This cover closes the side of a robot's cast shoulder, over the motor that lifts the arm. Measure from the base's turning axis and the mounting face: x forward, z up, y positive toward the arm. The motor is 90 mm square, lies along y at x = 140, z = 475, and ends at y = −212. Its leads loop out to y = −203 near x = 60, z = 410. The casting's edge to be met follows a radius of 104 mm about the motor's axis, 12 mm about x = −5, z = 488 and 73 mm about x = 28, z = 368, with shallow arcs between them, of radius 900 mm along the top, 520 mm at the rear and 620 mm under the motor; below, it joins a round ring of radius 139 mm whose top is at z = 280. Over the ring the casting stays round, and from z = 312 it cones in to a radius of about 113 mm at z = 354. The joint lies at y = −114 from x = −52 to 30, then slants to y = −60 at x = 98 and stays there. Rearward it slants to y = −103 at x = −72 and runs on at that level, where the neighbour is the shoulder's plastic cap. The casting has three M4 threads for the cover, open toward −y: one at x = 30, z = 514.5 in a post that ends at y = −153, and two at y = −60.5, at x = 170, z = 384 and x = 112, z = 302. Coolant spray and chips hit it, and fitters remove it to reach the motor. 800 are wanted yearly.

The motor and its leads set the depth, and the casting's edge sets the outline: a drop shape round the motor, with a shallower fin out to the rear corner and a round, coned foot below.

It is moulded in PC-ABS with 3 mm walls. The whole piece draws along y, the way it also comes off the shoulder, so the sides lean in by at least about 1°, and much more toward the outer face.

The outer face reaches y = −226, which leaves about 10 mm behind the motor. It is domed to a 680 mm radius along the drop, since a flat panel of this size would drum and show sink marks. Its edge is rounded to 5 mm.

The rim follows the stepped joint with a 0.5 mm gap, which is filled with sealant.

Three M4 screws hold it: one high up on a long post of the casting, two at the joint's level. Their heads sit in moulded wells with 3 mm floors. The lowest comes out through the coned foot, so its well flares open there.

The model, in CadQuery:

```python
"""Shoulder motor cover."""

import math
import cadquery as cq

SHOULDER_AHEAD, SHOULDER_HIGH = 140, 475
DRAFT = math.tan(math.radians(1.1))
COVER_WALL = 3
SEAM = 0.5
RING_R = 139
RING_TOP = 280
DRUM_R = 104
J2_MOTOR_FACE = -60
COVER_LINE = [(-72, -103), (-52, -114), (30, -114), (98, J2_MOTOR_FACE)]  # the motor cover's seam, seen from above
SKIRT_TOP, SKIRT_CONE = 312, (113, 354)
DROP_FACE, DROP_FACE_R, DROP_SLANT, DROP_TAIL, DROP_SIDE = -226, 680, 43, (28, 368), 620
DROP_ROWS = [(-113, 132, 99), (-230, 67, 24)]  # y, radius at the nose, radius at the tail
FIN_CORNER, FIN_FACE, FIN_TILT, TAIL_R = (-5, 488, 12), (92, -169, 565), (0.04, -0.16), 73
CAP_TOP = 378
CROWN_BLEND = 5
SKIRT_WELL = [(0, 0, 6), (20, 0, 13)]
CLEAR = 4.5  # for the M4 screws

J2_AT = (SHOULDER_AHEAD, SHOULDER_HIGH)
FAR = 900  # beyond every piece
DROP_BOLTS = [(30, -153, 514.5), (170, J2_MOTOR_FACE - SEAM, 384), (112, J2_MOTOR_FACE - SEAM, 302)]  # where each thread begins


def outline(circles, y, inset=0):
    """A smooth outline round circles (x, z, r, radius of the flank to the next), as a wire at that y, drawn in by inset."""
    flanks = []
    for (x0, z0, r0, flank), (x1, z1, r1, _) in zip(circles, circles[1:] + circles[:1]):
        gap, heading = math.hypot(x1 - x0, z1 - z0), math.atan2(z1 - z0, x1 - x0)
        da, db = flank - r0, flank - r1
        along = (gap**2 + da**2 - db**2) / (2 * gap)
        inward = heading + math.acos(along / da)
        centre = (x0 + da * math.cos(inward), z0 + da * math.sin(inward))
        flanks.append((*centre, flank, inward - math.pi, heading - math.acos((gap - along) / db)))

    arcs = []  # centre, radius, and the directions of both ends
    for (x, z, r, _), before, flank in zip(circles, flanks[-1:] + flanks, flanks):
        arcs += [(x, z, r, before[4], flank[3]), flank]

    def spot(x, z, r, angle):
        return (x + (r - inset) * math.cos(angle), z + (r - inset) * math.sin(angle))

    path = cq.Workplane("XZ", origin=(0, y, 0)).moveTo(*spot(*arcs[0][:4]))
    for x, z, r, start, end in arcs:
        turn = (end - start) % (2 * math.pi)
        path = path.threePointArc(spot(x, z, r, start + turn / 2), spot(x, z, r, end))
    return path.close().val()


def ear_plan():
    return [(*J2_AT, DRUM_R, 900), (*FIN_CORNER, 520), (*DROP_TAIL, TAIL_R, DROP_SIDE)]


def skirt(wall=0):
    """The round, coned foot of the shoulder's covers."""
    top_r, top = SKIRT_CONE
    run, crease = (RING_R - top_r) / (top - SKIRT_TOP), RING_R - wall - (SKIRT_TOP - RING_TOP) * DRAFT
    low, high = RING_TOP - 40, CAP_TOP + 20 - wall / 3
    return (
        cq.Workplane("XZ")
        .polyline([
            (0, low),
            (RING_R - wall + 40 * DRAFT, low),
            (crease, SKIRT_TOP - wall / 3),
            (crease - (CAP_TOP + 20 - SKIRT_TOP) * run, high),
            (0, high),
        ])
        .close()
        .revolve(360, (0, 0, 0), (0, 1, 0))
    )


def beyond_seam(shift):
    """All that lies on the casting's side of the motor cover's seam."""
    line = [(-FAR, COVER_LINE[0][1]), *COVER_LINE, (FAR, J2_MOTOR_FACE)]
    points = [*[(x, y + shift) for x, y in line], (FAR, FAR), (-FAR, FAR)]
    return cq.Workplane("XY").polyline(points).close().extrude(FAR)


def shoulder_cover_skin(wall=0):
    """The motor cover's outside, or with a wall its room; both run on past the seam."""
    back, front = J2_MOTOR_FACE + 8, -RING_R - 10

    def foot_low(y):
        return RING_TOP + 1 + wall - DRAFT * (y - J2_MOTOR_FACE)

    def foot_high(y):
        return SKIRT_CONE[1] + 8 - wall + 0.1 * (y - J2_MOTOR_FACE)

    foot = skirt(wall).intersect(
        cq.Workplane("YZ")
        .polyline([(front, foot_low(front)), (back, foot_low(back)), (back, foot_high(back)), (front, foot_high(front))])
        .close()
        .extrude(FAR, both=True)
    )

    c, s = math.cos(math.radians(DROP_SLANT)), math.sin(math.radians(DROP_SLANT))
    crown = (
        cq.Workplane(cq.Plane((SHOULDER_AHEAD, DROP_FACE + DROP_FACE_R, SHOULDER_HIGH), (c, 0, s), (-s, 0, c)))
        .circle(DROP_FACE_R - wall)
        .extrude(FAR, both=True)
    )
    fin = (
        cq.Workplane(cq.Plane(FIN_FACE, (1, FIN_TILT[0], 0), (-FIN_TILT[0], 1, -FIN_TILT[1])))
        .workplane(offset=wall)
        .circle(FAR)
        .extrude(FAR)
    )
    rows = [
        outline([(*J2_AT, nose, DROP_SIDE), (*DROP_TAIL, tail, DROP_SIDE)], y, 1.17 * wall)
        for y, nose, tail in DROP_ROWS
    ]
    drop = (
        cq.Workplane(obj=cq.Solid.makeLoft(rows, True))
        .intersect(crown)
        .faces("<Y")
        .edges()
        .fillet(CROWN_BLEND - wall)
        .union(fin)
    )

    # full size at the motor's face, and leaning in from there
    ear = [outline(ear_plan(), y, wall + (J2_MOTOR_FACE - y) * DRAFT) for y in (back, DROP_FACE - 10)]
    return cq.Workplane(obj=cq.Solid.makeLoft(ear, True)).intersect(drop).union(foot)


WELL_DEEP, WELL_DRAFT = 170, 2


def seat(bolt, x_dir=(1, 0, 0)):
    """The plane under a screw's head, looking out of the cover."""
    x, y, z = bolt
    return cq.Plane((x, y - COVER_WALL, z), x_dir, (0, -1, 0))


def long_well(at, near, far, reach, below=0):
    """A drafted well round two circles, the far one at reach along the plane's x."""
    lean = math.acos((near - far) / reach)
    c, s = math.cos(lean), math.sin(lean)
    rims = []
    for grow, height in ((0, -below), (WELL_DRAFT, WELL_DEEP)):
        r0, r1 = near + grow, far + grow
        rims.append(
            cq.Workplane(at)
            .workplane(offset=height)
            .moveTo(r0 * c, -r0 * s)
            .lineTo(reach + r1 * c, -r1 * s)
            .threePointArc((reach + r1, 0), (reach + r1 * c, r1 * s))
            .lineTo(r0 * c, r0 * s)
            .threePointArc((-r0, 0), (r0 * c, -r0 * s))
            .close()
            .val()
        )
    return cq.Solid.makeLoft(rims, True)


def edge_well(bolt, r, reach, below=0):
    """A drafted well over a screw's seat, drawn out by reach toward the nearest edge of the plan."""
    spot = cq.Vertex.makeVertex(*bolt)
    edge = min(outline(ear_plan(), bolt[1]).Edges(), key=lambda e: e.distance(spot))
    outward = cq.Vector(*bolt) - edge.arcCenter()
    return long_well(seat(bolt, outward), r, r + 0.01, reach, below)


def boss(bolt, r, tie=30, floor=COVER_WALL):
    """The wall round a well, tied to the cover's side."""
    return edge_well(bolt, r + 2.2, tie, floor)


def skirt_well(wall=0, below=0):
    (_, _, near), (reach, _, far) = SKIRT_WELL
    return long_well(seat(DROP_BOLTS[2]), near + wall, far + wall, reach, below)


def shoulder_cover_outside():
    round_well = cq.Solid.makeCone(
        4.6, 4.6 + WELL_DRAFT, WELL_DEEP, seat(DROP_BOLTS[0]).origin, cq.Vector(0, -1, 0)
    )
    return shoulder_cover_skin().cut(round_well).cut(edge_well(DROP_BOLTS[1], 5.5, 40)).cut(skirt_well())


hollow = (
    shoulder_cover_skin(COVER_WALL)
    .cut(boss(DROP_BOLTS[0], 4.6))
    .cut(boss(DROP_BOLTS[1], 5.5))
    .cut(skirt_well(2.2, COVER_WALL))
)

# A cover: its outside less its room, with its bosses and screw holes.
cover = shoulder_cover_outside().cut(hollow)
for x, y, z in DROP_BOLTS:
    cover = cover.cut(cq.Workplane("XZ", origin=(x, y + 1, z)).circle(CLEAR / 2).extrude(COVER_WALL + 2))

result = cover.cut(beyond_seam(-SEAM))
```
